Wire brushes for weld cleaning wear out, so this body is a throw-away refill that carries the wire.

- Size fixed by the trade: 117.5 × 22.2 mm, with a flat back.
- It lies in a steel channel 22.6 mm wide, whose inside corners have a 0.75 mm radius.
- A hook at one end and a spring at the other press on its upper end edges, about 16.5 mm above the back, with 43 N.
- It holds 42 tufts in 3 rows of 14. Each is a folded bundle with 52 wire ends of 0.3 mm, driven in by machine under a staple. The staple's legs, 2.3 mm apart across the block, go 3.5 mm into the material below the tuft.
- Some tufts should stay on the work as the user's wrist rocks.
- Brushing load: 50 N.
- 50,000 a year, at low cost.

Polypropylene is cheap, tough enough to take driven staples, and can be moulded with all 42 holes in one shot.

The face is convex along its length, 22.5 mm high in the middle and 16.5 mm at the ends, so the contact rolls along the tufts. The upper edges are rounded to 1 mm where hook and spring bear. A 0.6 mm chamfer round the back clears the channel's corners.

The holes are 2.5 mm wide and 7.5 mm deep. The 52 wire ends fill three quarters of that area, so they wedge. All holes run along the mould's pull, with a slight draft.

A solid block this thick would sink and cool slowly, so the back is cored to 2.5 mm outer walls. Under the holes 2.5 mm of floor remains, too little for a 3.5 mm staple leg. A cross rib, 1.5 mm wide at the back, therefore runs under each line of three tufts and takes the rest. Slots rise between the lines to thin the plastic there.

The part in FreeCAD (millimetres):

```python
"""Brush block."""

import FreeCAD as App
import Part
from FreeCAD import Vector
from math import radians, sqrt, tan

BLOCK_L, BLOCK_W = 117.5, 22.2
BLOCK_MID, BLOCK_END, BLOCK_EDGE, BLOCK_CORNER = 22.5, 16.5, 1, 2
BLOCK_DRAFT, BLOCK_CHAMFER = 1, 0.6  # the chamfer clears the channel's corners
BLOCK_WALL, BLOCK_RIB, CORE_W, CORE_R = 2.5, 1.5, 2.5, 0.8  # cored from the back
TUFTS, TUFT_PITCH = 14, 8.1
ROWS, ROW_PITCH = 3, 5
HOLE_D, HOLE_DEPTH, HOLE_DRAFT = 2.5, 7.5, 0.6
FACE_R = (BLOCK_L**2 / 4 + (BLOCK_MID - BLOCK_END) ** 2) / (2 * (BLOCK_MID - BLOCK_END))


def face_height(y):
    return BLOCK_MID - FACE_R + sqrt(FACE_R**2 - y**2)


COLUMNS = [(k - (TUFTS - 1) / 2) * TUFT_PITCH for k in range(TUFTS)]
HOLES = [((k - (ROWS - 1) / 2) * ROW_PITCH, y, face_height(y) - HOLE_DEPTH) for y in COLUMNS for k in range(ROWS)]


def outline(centres, radius, z):
    """Equal arcs about two or four centres, anticlockwise from the right, joined by lines."""
    sweep = 360 / len(centres)
    arcs = []
    for k, (x, y) in enumerate(centres):
        start = 90 + (k - 1) * sweep
        arcs.append(Part.makeCircle(radius, Vector(x, y, z), Vector(0, 0, 1), start, start + sweep))
    edges = []
    for arc, following in zip(arcs, arcs[1:] + arcs[:1]):
        line = Part.makeLine(arc.valueAt(arc.LastParameter), following.valueAt(following.FirstParameter))
        edges += [arc, line]
    return Part.Wire(edges)


def drafted(centres, radius, height, draft):
    """A solid on z = 0 that narrows upwards by the draft angle."""
    top_radius = radius - height * tan(radians(draft))
    return Part.makeLoft([outline(centres, radius, 0), outline(centres, top_radius, height)], True, True)


def rounded_rect(width, length, radius, height, draft):
    x, y = width / 2 - radius, length / 2 - radius
    return drafted([(x, y), (-x, y), (-x, -y), (x, -y)], radius, height, draft)


def round_top(shape, radius):
    top = max(shape.Faces, key=lambda face: face.CenterOfMass.z)
    return shape.makeFillet(radius, top.Edges)


def face_cylinder(under=0):
    """A cylinder across the block, concentric with its convex face."""
    cylinder = Part.makeCylinder(FACE_R - under, 2 * BLOCK_W)
    # turned about Y, so that the seam lies at the bottom, clear of the block
    cylinder.Placement = App.Placement(
        Vector(-BLOCK_W, 0, BLOCK_MID - FACE_R), App.Rotation(Vector(0, 1, 0), 90)
    )
    return cylinder


def block_body():
    """The block's outside, with the tuft holes."""
    body = rounded_rect(BLOCK_W, BLOCK_L, BLOCK_CORNER, BLOCK_MID, BLOCK_DRAFT)
    body = body.translated(Vector(0, 0, BLOCK_CHAMFER)).common(face_cylinder())  # convex face
    body = round_top(body, BLOCK_EDGE)
    chamfer = rounded_rect(
        BLOCK_W - 2 * BLOCK_CHAMFER,
        BLOCK_L - 2 * BLOCK_CHAMFER,
        BLOCK_CORNER - BLOCK_CHAMFER,
        BLOCK_CHAMFER,
        -45,
    )
    hole_h = HOLE_DEPTH + 1
    hole = Part.makeCone(HOLE_D / 2, HOLE_D / 2 + hole_h * tan(radians(HOLE_DRAFT)), hole_h)
    holes = Part.makeCompound([hole.translated(Vector(*point)) for point in HOLES])
    return body.fuse(chamfer).cut(holes)


def block_room():
    """Pockets in the back, with a rib under each line of tufts that takes the staples' legs, and slots that rise between the lines."""
    width, length, floor = BLOCK_W - 2 * BLOCK_WALL, BLOCK_L - 2 * BLOCK_WALL, HOLE_DEPTH + BLOCK_WALL
    ceiling = face_cylinder(floor)
    ribs = [-(length + BLOCK_RIB) / 2, *COLUMNS, (length + BLOCK_RIB) / 2]  # the end walls count as ribs
    pockets = []
    for y0, y1 in zip(ribs, ribs[1:]):
        pocket = rounded_rect(width, y1 - y0 - BLOCK_RIB, 1.5 * CORE_R, BLOCK_MID, BLOCK_DRAFT)
        pocket = pocket.translated(Vector(0, (y0 + y1) / 2, 0)).common(ceiling)
        pockets.append(round_top(pocket, CORE_R))

    between = [y - TUFT_PITCH / 2 for y in COLUMNS[1:]]
    slot_x = (width - CORE_R - CORE_W) / 2
    slot = drafted([(slot_x, 0), (-slot_x, 0)], CORE_W / 2, HOLE_DEPTH + CORE_R, BLOCK_DRAFT)
    slot = round_top(slot, CORE_R)
    slots = [slot.translated(Vector(0, y, face_height(y) - floor - CORE_R)) for y in between]
    return pockets[0].multiFuse(pockets[1:] + slots)


result = block_body().cut(block_room())
Part.show(result)
```
